Close the rear of a belt case on a robot's elbow.

- Case rim: arcs of 79 and 58 mm radius joined by tangents. The small arc's centre is 115.7 mm across and 10.1 below the large one's.
- M4 threads, angles from level on the small arc's side: five at radius 74.2 about the large centre, at 75, 130, 180, 230 and 280°; three at radius 53.2 about the small centre, at 75, 0 and −85°.
- A 55 mm pipe turns in the large centre at up to 430°/s and ends 13 mm behind the rim.
- A shaft seal 55 × 68 × 8 must keep dust out along it.
- A bracket for the torch cable is screwed on behind: four M4 screws, 11 mm either side of the large centre and 53 above and below, reaching 5 mm in.
- Spatter outside, a dry belt inside. 400 a year.

The seal sets the thickness. It needs a pocket 8 mm deep and a lip to stop against, so the plate is 10 mm thick, with a 59 mm opening through the last 2 mm. The pipe then still stands 3 mm out behind.

The outline follows the case's rim and is milled from 6061-T6 plate, 253 mm long and 158 high. One side stays flat for the gasket. The seal's pocket and the eight screw holes are cut from the other side in one clamping, so they keep their places to each other.

Counterbores 4 mm deep sink the M4 heads flush and leave 6 mm under them. The bracket's four threads are 6.1 mm deep, and their drill stops about 0.8 mm short of the inner face. Being blind, they let no dust into the belt room, even with the bracket off.

The model, in CadQuery:

```python
"""Gear cover. X points forward, Y to the small arc's side and Z up; the case's rim lies at X = 103, and the large centre at Y = 0, Z = 200."""

import math
import cadquery as cq

FOREARM_RISE = 200
PITCH, TAP_DRILL, CLEAR = 0.7, 3.3, 4.5  # M4


def polar(r, degrees, centre=(0, 0)):
    return centre[0] + r * math.cos(math.radians(degrees)), centre[1] + r * math.sin(math.radians(degrees))


BELT_PITCH = 3


def pitch_radius(teeth):
    return teeth * BELT_PITCH / (2 * math.pi)


def belt_span(teeth, small, large):
    """The distance between two pulleys in a belt of so many teeth."""
    straight = (teeth - (small + large) / 2) * BELT_PITCH
    return (straight + math.sqrt(straight ** 2 - 8 * (pitch_radius(large) - pitch_radius(small)) ** 2)) / 4


ROLL_AT = (0, FOREARM_RISE)
CASE_REAR = 103
CASE_R = 79
MOTOR_CASE_R = 58
ROLL_TEETH = (60, 90)
ROLL_BELT_TEETH = 153
ROLL_SPAN, MOTOR_DIP = belt_span(ROLL_BELT_TEETH, *ROLL_TEETH), 5
MOTOR_AT = polar(ROLL_SPAN, -MOTOR_DIP, ROLL_AT)
COVER_SCREWS = [polar(CASE_R - 4.8, a, ROLL_AT) for a in (75, 130, 180, 230, 280)] + [
    polar(MOTOR_CASE_R - 4.8, a, MOTOR_AT) for a in (75, 0, -85)]
GEAR_COVER_T, PIPE_SEAL = 10, (55, 68, 8)


def gear_case_outline(workplane):
    """Round both of the belt's pulleys, in (Y, Z)."""
    spread = math.degrees(math.acos((CASE_R - MOTOR_CASE_R) / ROLL_SPAN))
    a = [polar(CASE_R, t - MOTOR_DIP, ROLL_AT) for t in (spread, 180, -spread)]
    b = [polar(MOTOR_CASE_R, t - MOTOR_DIP, MOTOR_AT) for t in (-spread, 0, spread)]
    return workplane.moveTo(*a[0]).threePointArc(a[1], a[2]).lineTo(*b[0]).threePointArc(b[1], b[2]).close()


PIPE_D = PIPE_SEAL[0]
GEAR_COVER_FACE = CASE_REAR - GEAR_COVER_T
ADAPTER_SCREWS = [(y, FOREARM_RISE + z) for y in (11, -11) for z in (53, -53)]
ADAPTER_SCREW_DEPTH = 6.1

# The plate with its pipe bore and counterbored cover screws
cover = (
    gear_case_outline(cq.Workplane("YZ", origin=(GEAR_COVER_FACE, 0, 0)))
    .pushPoints([ROLL_AT]).circle((PIPE_D + 4) / 2)
    .pushPoints(COVER_SCREWS).circle(CLEAR / 2)
    .extrude(GEAR_COVER_T)
    .pushPoints(COVER_SCREWS).circle(7.6 / 2).cutBlind(4)
)

# The pipe seal's seat, with a lead of 0.6
seal_r, lead = PIPE_SEAL[1] / 2, 0.6
seal_seat = (
    cq.Workplane("XY", origin=(GEAR_COVER_FACE, 0, FOREARM_RISE))
    .polyline([(0, 0), (0, seal_r + lead), (lead, seal_r), (PIPE_SEAL[2], seal_r), (PIPE_SEAL[2], 0)])
    .close()
    .revolve(360, (0, 0), (1, 0))
)
cover = cover.cut(seal_seat)

# A blind hole is drilled three pitches deeper than it is tapped
core = TAP_DRILL / 2
drilled = ADAPTER_SCREW_DEPTH + 3 * PITCH
tapped_hole = (
    cq.Workplane("XY", origin=(GEAR_COVER_FACE, 0, 0))
    .polyline([
        (0, 0), (0, 2), (ADAPTER_SCREW_DEPTH, 2), (ADAPTER_SCREW_DEPTH, core),
        (drilled, core), (drilled + core * math.tan(math.radians(31)), 0),
    ])
    .close()
    .revolve(360, (0, 0), (1, 0))
)
for y, z in ADAPTER_SCREWS:
    cover = cover.cut(tapped_hole.translate((0, y, z)))

result = cover
```
